- Purpose: in a chain hoist, lead the links of a 6.3 x 19 chain out of the pocket wheel if they stick, so that they don't wrap round it.
- Datum: the wheel's axis; the part lies in the wheel's middle plane, below the axis.
- Wheel: its groove is 7.4 wide, with a root radius of 12.8 from the axis and 1.5 fillets at the root.
- Chain: it runs down on both sides; its inner edges swing to within 11.1 of the vertical centre line.
- Mounting: clamped between two guide halves, each recessed by 3 for it, by M5 screws 51.5 and 72.5 below the axis. Dowels of 5 mm pass through at 41 and 62 below.
- The hoist's underside is 85 below the axis.
- Load: slack links only, a few newtons, rubbing at 45 mm/s. Rain and grit get in.
- Quantity: 5,000 a year.

The links ride in the groove, so the part must reach in beneath them without touching the wheel. A flat plate does this. At 6 mm thick it leaves 0.7 mm on each side of the groove. Its top is cut to a 13.4 mm radius about the axis, 0.6 mm off the groove's root, and the two horns beside that arc meet the links as they leave. Square edges on the arc would come nearer, to 0.3 mm from the root's fillets, so the plate is chamfered by 0.5 mm all round on both faces, which opens that gap to 0.55 mm. Dowel holes of 5.3 mm, like the screws', would let a horn tilt in by 0.45 mm and use up most of it, so they are reamed to 5.1 mm, which reduces the tilt to 0.15 mm. That leaves 0.4 mm for the wheel's end play and the tolerances.

The plate is 20 mm wide, so its edges stay 1.1 mm inside the closest swing of the chain. It runs down to 84.7 mm below the axis, just short of the hoist's underside. Two 5.3 mm holes pass the screws and two of 5.1 mm the dowels; the screws clamp it.

The force is small but the links rub, so I choose C45, laser-cut, reamed and chamfered, then hardened and blackened. The horns are rounded to 0.8 mm and the lower corners to 3 mm.

The part in build123d (millimetres):

```python
"""Stripper. Reaches into the wheel's groove and peels the chain off.

The wheel's axis is at x = y = 0, with y up. The plate stands on z = 0, so the wheel's middle plane is at z = 3.
"""

from build123d import *

BODY_BOTTOM = -85
GROOVE_R = 12.8
GUIDE_BOTTOM = BODY_BOTTOM + 0.3
GUIDE_SCREWS = [(0, -51.5), (0, -72.5)]
GUIDE_DOWELS = [(0, -41), (0, -62)]
STRIPPER_T, STRIPPER_W, STRIPPER_TOP = 6, 20, -10.5
CUT = Mode.SUBTRACT

with BuildPart() as stripper:
    with BuildSketch() as outline:
        with Locations((0, STRIPPER_TOP)):
            Rectangle(STRIPPER_W, STRIPPER_TOP - GUIDE_BOTTOM, align=(Align.CENTER, Align.MAX))
        Circle(GROOVE_R + 0.6, mode=CUT)
        fillet(outline.vertices().group_by(Axis.Y)[-1], 0.8)
        fillet(outline.vertices().group_by(Axis.Y)[0], 3)
        with Locations(*GUIDE_SCREWS):
            Circle(5.3 / 2, mode=CUT)
        with Locations(*GUIDE_DOWELS):
            Circle(5.1 / 2, mode=CUT)  # reamed, to keep the horns from tilting onto the wheel
    extrude(amount=STRIPPER_T)
    chamfer([edge for face in stripper.faces().filter_by(Plane.XY) for edge in face.outer_wire().edges()], 0.5)  # clears the fillets at the groove's root

result = stripper.part
```
